Lower half of a slide-in battery case for a small quadcopter; it also locks the pack in the aircraft. Datum: x from the middle, y toward the tail, z from the floor, mm.
- Bay: x ±11.9, below z 10.5 only ±11.6; rails at z 8.55, ceiling at z 26.1 (the pack's top is at 25.9), end wall at y -0.9 below z 13. A sill at the tail, level with the rails, runs from y 53.7 to 56; its last 1.5 slopes down to z 7.4. Behind it the belly, whose underside is at z 6.4, is open for x ±8.8 right to the tail.
- The pack must click in, and come out with one hand.
- Cell: 20 x 50 x 12, from y 7.4 and z 12.3. It must not be pressed or pierced.
- Protection board: upright, 20.4 x 14 x 0.8, from y 4.2 and z 9.8. Its socket, 8.6 x 4.4 at x -3, z 17.6, faces the end wall and takes the plugging force.
- Lid: meets at z 20, sealed for good. Its ribs stop the release after 1.9 of travel.
- 1 m drops; 50,000 a year.

The case must close for good and also work as a spring. ABS does both: it welds by ultrasound and bends well at small strains. I mould the tray with 0.9 mm walls and a ridge of 0.5 x 0.3 mm round its rim, which melts into the lid.

The latch is a tongue cut free in the floor, 10.4 mm wide and 1.5 mm thick. Its catch, 0.8 mm deep and 11.9 mm from the root, locks in front of the sill. With the pack resting on its rails it must rise 0.8 mm, at about 1.3% strain. A full press lifts it about 0.8, and the pack's tail 0.2 with it, up to the bay's ceiling, so it clears the sill by about 0.2. A pad behind the sill lies flush with the belly, with two ribs 1 mm proud for the finger.

The cell stands on short ribs, 2.8 mm above the floor, so the pressed tongue never reaches it. In a drop it would run into the board, so a full-width bulkhead stops the lower 7 mm of its end. Three ribs behind it back the board against the plug.

CAD program (CadQuery, mm):

```python
"""Battery tray."""

import math
import cadquery as cq

THIN = 0.9
DRAFT = math.tan(math.radians(1))
FINE_DRAFT = math.tan(math.radians(0.7))  # ribs
TAIL_Z = 6.4
PACK_X = 11.7
PACK_Y0 = -1.0
PACK_Y1 = 63.2
PACK_Z0 = 8.6
PACK_SEAM = 20.0
WELD_RIDGE = (0.5, 0.3)
CELL, CELL_Y, CELL_Z = (20.0, 50.0, 12.0), 7.4, 12.3
PACK_BOARD = (20.4, 14.0, 0.8)
PACK_BOARD_Y = 4.2
PACK_BOARD_Z = 16.8
BACKING_X = (-9.3, 2.2, 9.3)
PACK_SOCKET = (8.6, 4.4)
PACK_SOCKET_X = -3.0
PORT_Z = 17.6
LATCH_X = 5.2
LATCH_ROOT = 41.5
LATCH_END = 61.3
LATCH_T = 1.5
LATCH_BITE = 0.8
LATCH_PLAY = 0.3
SILL = (53.7, 56.0)
CHEEK_X = 8.5
CHEEK_END = 62.3
RIDGE_H = 1.0
PACK_R = 1.6


def stack(*levels):
    """The pack's outline lofted through (z, inset) levels."""
    outlines = [
        cq.Sketch()
        .rect(2 * (PACK_X - inset), PACK_Y1 - PACK_Y0 - 2 * inset)
        .vertices()
        .fillet(PACK_R - inset)
        .moved(cq.Location(cq.Vector(0, (PACK_Y0 + PACK_Y1) / 2, z)))
        for z, inset in levels
    ]
    return cq.Workplane("XY").placeSketch(*outlines).loft(ruled=True)


def drafted(x0, x1, y0, y1, z0, z1, at, slope):
    """True to its outline at height `at`, and drawn in by slope for each mm above that."""
    low, high = 2 * slope * (z0 - at), 2 * slope * (z1 - at)
    return (
        cq.Workplane("XY", origin=((x0 + x1) / 2, (y0 + y1) / 2, z0))
        .rect(x1 - x0 - low, y1 - y0 - low)
        .workplane(offset=z1 - z0)
        .rect(x1 - x0 - high, y1 - y0 - high)
        .loft(ruled=True)
    )


def rib(x0, x1, y0, y1, tip, root):
    """A rib of these sizes at its tip, thicker toward its root."""
    slope = math.copysign(FINE_DRAFT, tip - root)
    return drafted(min(x0, x1), max(x0, x1), y0, y1, min(tip, root), max(tip, root), tip, slope)


CATCH_Y, LATCH_PAD_T = SILL[0] - LATCH_PLAY, 1.2


def pack_port():
    width, height = PACK_SOCKET
    return drafted(
        PACK_SOCKET_X - width / 2 - 0.05, PACK_SOCKET_X + width / 2 + 0.05,
        PACK_Y0 - 1, PACK_Y0 + 1.5,
        PORT_Z - height / 2 - 0.05, PACK_SEAM + 1,
        PORT_Z - height / 2, -DRAFT,
    )


def latch():
    """A tongue in the tray's floor, with its catch, and a ribbed pad that lies flush with the tail."""
    top, step, pad = PACK_Z0 + LATCH_T, SILL[1] + 0.5, TAIL_Z + LATCH_PAD_T
    side = [(LATCH_ROOT - 5, PACK_Z0), (step, PACK_Z0), (step + 0.3, TAIL_Z), (LATCH_END, TAIL_Z), (LATCH_END, pad), (step + 1.5, pad), (step + 1.1, top),
            (LATCH_ROOT - 2, top), (LATCH_ROOT - 5, PACK_Z0 + THIN - 0.1)]
    catch = [(CATCH_Y - 3.2, PACK_Z0 + 0.2), (CATCH_Y - 0.6, PACK_Z0 - LATCH_BITE), (CATCH_Y, PACK_Z0 - LATCH_BITE), (CATCH_Y, PACK_Z0 + 0.2)]
    tongue = cq.Workplane("YZ").polyline(side).close().extrude(LATCH_X, both=True)
    tongue = tongue.union(cq.Workplane("YZ").polyline(catch).close().extrude(3, both=True))
    for y in (LATCH_END - 2, LATCH_END):
        tongue = tongue.union(rib(-4, 4, y - 0.1 - THIN, y - 0.1, TAIL_Z - RIDGE_H, TAIL_Z + 0.2))
    return tongue


floor, inner, back, wall = PACK_Z0 + THIN, PACK_X - THIN, PACK_BOARD_Y + PACK_BOARD[2], CELL_Y - 0.2
(ridge_w, ridge_h), rim = WELD_RIDGE, THIN / 2
slim = DRAFT * (PACK_SEAM - PACK_Z0)

# the energy director, drawn as moulded: it melts into the lid's rim
ridge = stack((PACK_SEAM, rim - ridge_w / 2), (PACK_SEAM + ridge_h, rim - 0.02)).cut(
    stack((PACK_SEAM, rim + ridge_w / 2), (PACK_SEAM + ridge_h, rim + 0.02))
)

tray = (
    stack((PACK_Z0, slim + 0.4), (PACK_Z0 + 0.4, slim), (PACK_SEAM, 0))
    .union(ridge)
    .cut(stack((floor, THIN + slim), (PACK_SEAM + 1, THIN - DRAFT)))
    .cut(pack_port())
    .union(rib(-inner - 0.2, inner + 0.2, wall - THIN, wall, PACK_SEAM - 0.5, floor - 0.5))
)
for x in BACKING_X:
    tray = tray.union(rib(x - THIN / 2, x + THIN / 2, back + 0.15, wall - 0.4, PACK_SEAM - 0.5, floor - 0.5))
tray = tray.union(
    cq.Workplane("XY", origin=(-8, PACK_BOARD_Y - 0.3, floor - 0.5)).box(
        16, wall - 0.4 - (PACK_BOARD_Y - 0.3), PACK_BOARD_Z - PACK_BOARD[1] / 2 - (floor - 0.5), centered=False
    )
)
for s in (1, -1):
    tray = tray.union(rib(s * (inner - 1.4), s * (inner + 0.2), PACK_BOARD_Y - 0.15 - THIN, PACK_BOARD_Y - 0.15, PORT_Z, floor - 0.5))
    for y in (CELL_Y + 7, CELL_Y + CELL[1] / 2, CELL_Y + CELL[1] - 7):
        tray = tray.union(rib(s * 7.4, s * (7.4 + THIN), y - 4, y + 4, CELL_Z, floor - 0.5))
    tray = tray.union(rib(s * (LATCH_X + 1.1), s * CHEEK_X, SILL[1] + 0.4, CHEEK_END, TAIL_Z, PACK_Z0 + 0.2))  # beside the latch

# frees the latch
tray = tray.cut(
    cq.Workplane("XY", origin=(0, LATCH_ROOT, PACK_Z0 - 1)).box(
        2 * LATCH_X + 2, LATCH_END - LATCH_ROOT + 0.8, THIN + 1.2, centered=(True, False, False)
    )
)
tray = tray.union(latch())

result = tray
```
